Background: a satellite receiver with compass stands in an open tray over a drone's tail. It needs a lid that radio signals pass through.

Requirements, in mm from the receiver's centre at the tray's rim; y forward:

1. Fit the tray's rim, a full oval 160 long and 90 wide, flush all round.
2. Clear the receiver, 50 across and 13 high.
3. Take four 2.9 mm tapping screws from below, at (±18, −56) and (±28, 44). They reach 6.5 above the rim.
4. Shed rain and stand sun, at −10 to 45 °C.
5. Hold through a 13 g landing shock.
6. No magnetic or conducting material.
7. 150 a year.

A signal-transparent lid rules out metal. PA12 powder printing gives the dome and its screw posts in one piece, with no tool to pay off over 150 parts, and paint protects it from sun.

The dome rises 22 mm from the rim, with a wall of 1.4 mm. That leaves about 7 mm over the 13 mm receiver, so the lid cannot rest on it. The sides curve in toward the top, which sheds water.

Four posts, 6.6 mm across, grow down from the roof to the rim at the screw positions. Their 2.3 mm pilot holes are 8.5 mm deep, 2 mm more than the screws reach, so a screw never bottoms. Being tied into the roof, the posts pass the pull straight into the shell.

Two small round bumps sit over the rear posts.

CAD program (CadQuery, mm):

```python
"""Tail cover, where it sits on the drone: the receiver's centre at the tray's rim is at (0, -370, 99)."""

import math
import cadquery as cq

PILOT = 2.3
TAIL = (90, 160)
TAIL_Y = -370
TAIL_Z = 99
TAIL_RISE = 22
TAIL_WALL = 1.4
BUMP_AT, BUMP_D = (18, -426), 14
TAIL_SCREWS = [BUMP_AT, (28, -326)]
UP = (0, 0, 1)
AHEAD = (0, 1, 0)


def both(*points):
    """Each point on the left and on the right."""
    return [(side * x, *rest) for x, *rest in points for side in (-1, 1)]


def ring(diameter, count=4, start=45):
    turns = [math.radians(start + 360 * k / count) for k in range(count)]
    return [(diameter / 2 * math.cos(t), diameter / 2 * math.sin(t)) for t in turns]


def oval(plane, a, b, power=2.0):
    """An ellipse, or with a higher power a fuller oval."""
    points = []
    for c, s in ring(2, 24, 0):
        size = (abs(c) ** power + abs(s) ** power) ** (1 / power)
        points.append((a * c / size, b * s / size))
    return cq.Workplane(plane).spline(points, periodic=True, parameters=list(range(25)), makeWire=True).val()


def tail_dome(height, wall=0.0):
    """The upper (height above 0) or lower half of the tail pod."""
    sections, roll = [], min(1.4 * abs(height), 28)
    for turn in (0, 15, 30, 45, 60, 72, 82):
        c, s = math.cos(math.radians(turn)), math.sin(math.radians(turn))
        inset = roll - (roll - wall) * c
        z = TAIL_Z + (height - math.copysign(wall, height)) * s
        plane = cq.Plane(origin=(0, TAIL_Y, z), xDir=AHEAD, normal=UP)
        sections.append(oval(plane, TAIL[1] / 2 - inset, TAIL[0] / 2 - inset, 2.75))
    return cq.Solid.makeLoft(sections)


part = cq.Workplane(obj=tail_dome(TAIL_RISE))
bump = cq.Workplane().sphere(BUMP_D / 2).rotate((0, 0, 0), (0, 1, 0), 90)
for point in both((*BUMP_AT, TAIL_Z + TAIL_RISE - 5.5)):
    part = part.union(bump.translate(point))
part = part.cut(cq.Workplane(obj=tail_dome(TAIL_RISE, TAIL_WALL)))

screws = cq.Workplane("XY", origin=(0, 0, TAIL_Z)).pushPoints(both(*TAIL_SCREWS))
posts = screws.circle(3.3).extrude(TAIL_RISE)
posts = posts.intersect(cq.Workplane(obj=tail_dome(TAIL_RISE, TAIL_WALL / 2)))
pilots = (
    cq.Workplane("XY", origin=(0, 0, TAIL_Z))
    .pushPoints(both(*TAIL_SCREWS))
    .circle(PILOT / 2)
    .extrude(8.5)
)

result = part.union(posts).cut(pilots)
```
